- Closes the right side of a battery drawer, so that six blocks stay in when it is carried or tipped.
- Datum: middle of the case's lower front edge; x right, y back, z up.
- Tray: floor and roof, outer faces at z 5.7 and 222.3, end at x 20. Its rear wall, outer face at y 509.4, has M4 threads at x 8, z 105.9 and 213.6.
- The tray's tail rises behind y 497, up to z 12, for x below 20.
- Blocks: right faces at x 32.3, from y 43.2 to 496.2; the lower row stands at z 6.9 and overhangs the tray floor.
- Shelf edge at x 32.3: M3 threads at z 107.1, y 118.7, 269.7 and 420.7.
- Front plate: back face at y 31.2; M4 screws at x 25.3, z 24, 74.5, 125 and 175.5.
- Guides in the case: x 34.1, with the drawer sliding past.
- 2,000 a year.

Between blocks and guides there is 1.8 mm. A 1.2 mm sheet leaves 0.6 mm of play, provided nothing stands proud, so the three shelf screws are countersunk.

Four bends turn the sheet into a shallow pan. The flanges at top and bottom are 12 mm deep and stop 1.5 mm short of the tray's edges. The bottom one lies level with the tray floor and carries the overhanging side of the lower blocks. The front flange, 16.5 mm wide, holds four pressed-in M4 nuts for the plate. The rear flange is longer: it laps 20 mm over the tray's rear wall, where two M4 screws join them.

At the lower rear corner the sheet is cut away for 8 mm of height, to clear the tray's rising tail.

The piece is punched on the turret press, which also forms the countersinks. It is galvanised sheet and stays unpainted, since it rubs along the guides.

The model, in CadQuery:

```python
"""Battery lid."""

import cadquery as cq

T = 1.2  # sheet of the case; every inside bend radius is one thickness
RUNNER_H = 4.5
SIDE_FLANGE = 12
BULKHEAD_Y = 31.2
CLEAR_M4 = 4.5
SINK_HOLE, SINK_D = 3.7, 5.4  # countersink for an undercut M3 head
CLINCH_HOLE = 5.4
BLOCK_L = 151
BLOCK_H = 94
POLE_H = 5
PAD_T = 12
SHIELD_T = 0.5
LID_X, TRAY_Z0 = 33.5, T + RUNNER_H
ROW_PITCH = T + BLOCK_H + PAD_T + SHIELD_T
DECK_Z = TRAY_Z0 + T + ROW_PITCH
TRAY_Z1 = DECK_Z + ROW_PITCH
BLOCK_FRONT = BULKHEAD_Y + PAD_T
BLOCK_REAR = BLOCK_FRONT + 3 * BLOCK_L
TRAY_END = BLOCK_REAR + PAD_T + T
TRAY_FRONT_X = 17
LID_LAP_X = 0
SKI_ROOM = 8
BLOCK_Y = [BLOCK_FRONT + (i + 0.5) * BLOCK_L for i in range(3)]
ROW_Z = [z + BLOCK_H / 2 for z in (TRAY_Z0 + T, DECK_Z)]
PACK_SCREW_X, PACK_SCREW_Z = 25.3, [24 + 50.5 * i for i in range(4)]

LID_SCREWS = [(PACK_SCREW_X, z) for z in PACK_SCREW_Z]
LID_REAR_SCREWS = [(8, z + BLOCK_H / 2 + POLE_H) for z in ROW_Z]  # their tips lie above the blocks
DECK_LID_SCREWS = [(y, DECK_Z - 7.5) for y in BLOCK_Y]


def folded(workplane, x0, x1, low, high, length):
    """A sheet bent to a channel. Its web lies at LID_X, its flanges reach to x0 at the low side and x1 at the high side."""
    bend = LID_X - 2 * T
    return (
        workplane.moveTo(x0, low)
        .lineTo(bend, low)
        .tangentArcPoint((LID_X, low + 2 * T), relative=False)
        .lineTo(LID_X, high - 2 * T)
        .tangentArcPoint((bend, high), relative=False)
        .lineTo(x1, high)
        .lineTo(x1, high - T)
        .lineTo(bend, high - T)
        .tangentArcPoint((LID_X - T, high - 2 * T), relative=False)
        .lineTo(LID_X - T, low + 2 * T)
        .tangentArcPoint((bend, low + T), relative=False)
        .lineTo(x0, low + T)
        .close()
        .extrude(length)
    )


x, y0, y1 = LID_X - SIDE_FLANGE, BULKHEAD_Y, TRAY_END + T

lid = folded(cq.Workplane("XZ", origin=(0, y1 - 2 * T, 0)), x, x, TRAY_Z0, TRAY_Z1, y1 - y0 - 4 * T)
lid = lid.union(
    folded(cq.Workplane("XY", origin=(0, 0, TRAY_Z0 + 2 * T)), TRAY_FRONT_X, LID_LAP_X, y0, y1, TRAY_Z1 - TRAY_Z0 - 4 * T)
)
lid = lid.cut(
    cq.Workplane("XY", origin=(LID_LAP_X, BLOCK_REAR, TRAY_Z0))
    .box(LID_X - LID_LAP_X, y1 - BLOCK_REAR, SKI_ROOM, centered=False)
)

# clinch nuts in the front flange
lid = lid.copyWorkplane(cq.Workplane("XZ", origin=(0, y0, 0))).pushPoints(LID_SCREWS).hole(CLINCH_HOLE, T)

# clearance holes in the rear flange
lid = lid.copyWorkplane(cq.Workplane("XZ", origin=(0, TRAY_END, 0))).pushPoints(LID_REAR_SCREWS).hole(CLEAR_M4, T)

# countersinks in the side
lid = (
    lid.copyWorkplane(cq.Workplane("YZ", origin=(LID_X, 0, 0)))
    .pushPoints(DECK_LID_SCREWS)
    .cskHole(SINK_HOLE, SINK_D, 90)
)

result = lid
```
